The jaw mechanism of a wafer clamp sits on a turning disc, and needs a cover that keeps its particles away from the wafer above. Heights are from the disc's top; the disc has a radius of 55 mm.

- Mechanism: fills a radius of 55 mm, up to 15 mm. Three arms, 12 mm wide and 120° apart, leave it level and slide 4 mm outward; their undersides are at 7 mm and their tops at 15 mm.
- Wafer: its underside is at 20 mm and must stay untouched.
- Deck: fixed, its top at −2 mm, with an opening of 56 mm radius round the disc. The cover should shield that gap too.
- Disc: 7 mm thick, with M3 threads midway between the arms at 31 mm radius. Screw heads 7 mm across stand at 21.5 mm radius on the same lines.

It turns at 360°/s in clean air that falls at 0.4 m/s. Annual need: 300.

Between the arms' tops at 15 mm and the wafer at 20 mm there is room for one thin skin. The cap's underside is at 15.5 mm and its top, 2 mm thick, at 17.5 mm, which leaves 2.5 mm to the wafer.

The wall reaches 59 mm radius and comes down to 1.5 mm above the deck. It overhangs the 56 mm opening, so particles have to turn two corners to get out under it. Three slots 14 mm wide give each arm 1 mm on both sides; they stop under the top skin, which stays whole. Below they have to stay open, so that the cap goes on over the arms, and under each arm this leaves a window 14 mm wide and 7.5 mm high, where particles would get straight out. The disc's designer is therefore asked for a strip of 0.3 mm stainless sheet at each arm, 18 mm wide, glued to the disc's edge and standing up to 6.5 mm; it leaves 0.5 mm under the arm, still turns free in the deck's opening and stands 1.7 mm inside the cap's wall. The strips go on after the arms' guide runners, which slide onto their rails from outside.

Three bosses stand on the disc. At 10 mm across they clear the neighbouring screw heads by 1 mm. The cap's screws are sunk 7 mm, because a head on the surface would reach the wafer, and an M3 x 16 then engages 5.5 mm of the disc.

The outside is turned from 6061-T6, and the inside is milled out round the bosses. Anodising gives it a hard surface that wipes clean.

CAD program (FreeCAD, mm):

```python
"""Hub cap. Its z = 0 lies 1 mm below the disc's top.

ARM_Z, HUB_Z, HUB_TOP and ROTOR_TOP are heights in the machine, where the disc's top is at 136.
"""

from math import cos, radians, sin

import FreeCAD as App
import Part
from FreeCAD import Vector

UP = Vector(0, 0, 1)


def polar(radius, *angles):
    return [(radius * cos(radians(a)), radius * sin(radians(a))) for a in angles]


CLEARANCE = {2: 2.4, 2.5: 2.9, 3: 3.4, 4: 4.5, 5: 5.5}
COUNTERBORE = {2: 4.2, 2.5: 5, 3: 6.5, 4: 8, 5: 10}
GROOVE_DEPTH = 1  # of the grooves in the disc's top, whose floor is at HUB_Z
JAW_ANGLES = (30, 150, 270)
ARM_Z = 143
ARM_H = 8
HUB_R, HUB_Z, HUB_WALL, HUB_CLEAR, HUB_CHAMFER, HUB_SLOT_W = 59, 135, 2, 0.5, 0.8, 14
HUB_TOP = ARM_Z + ARM_H + HUB_CLEAR + HUB_WALL
BETWEEN_JAWS = [a + 60 for a in JAW_ANGLES]
HUB_SCREWS, HUB_SINK, HUB_BOSS_D = polar(31, *BETWEEN_JAWS), 7, 10
ROTOR_TOP = HUB_Z + GROOVE_DEPTH


def disc(d, z0, z1, points):
    return [Part.makeCylinder(d / 2, z1 - z0, Vector(x, y, z0)) for x, y in points]


def screw_holes(points, top, m, depth, sink=0):
    holes = disc(CLEARANCE[m], top - depth, top, points)
    if sink:
        holes += disc(COUNTERBORE[m], top - sink, top, points)
    return holes


height = HUB_TOP - HUB_Z
ceiling, inside = height - HUB_WALL, HUB_R - HUB_WALL

cap = Part.makeCylinder(HUB_R, height - HUB_CLEAR, Vector(0, 0, HUB_CLEAR))
rim = [e for e in cap.Edges if e.CenterOfMass.z > height - 0.01]
cap = cap.makeChamfer(HUB_CHAMFER, rim)
cap = cap.cut(Part.makeCylinder(inside, ceiling))

cap = cap.fuse(disc(HUB_BOSS_D, ROTOR_TOP - HUB_Z, ceiling, HUB_SCREWS)).removeSplitter()
cap = cap.cut(screw_holes(HUB_SCREWS, height, 3, height, HUB_SINK))

slot = Part.makeBox(4 * HUB_WALL, HUB_SLOT_W, ceiling,
                    Vector(HUB_R - 2 * HUB_WALL, -HUB_SLOT_W / 2, 0))
cap = cap.cut([slot.rotated(Vector(0, 0, 0), UP, a) for a in JAW_ANGLES])

result = cap.removeSplitter()
Part.show(result)
```
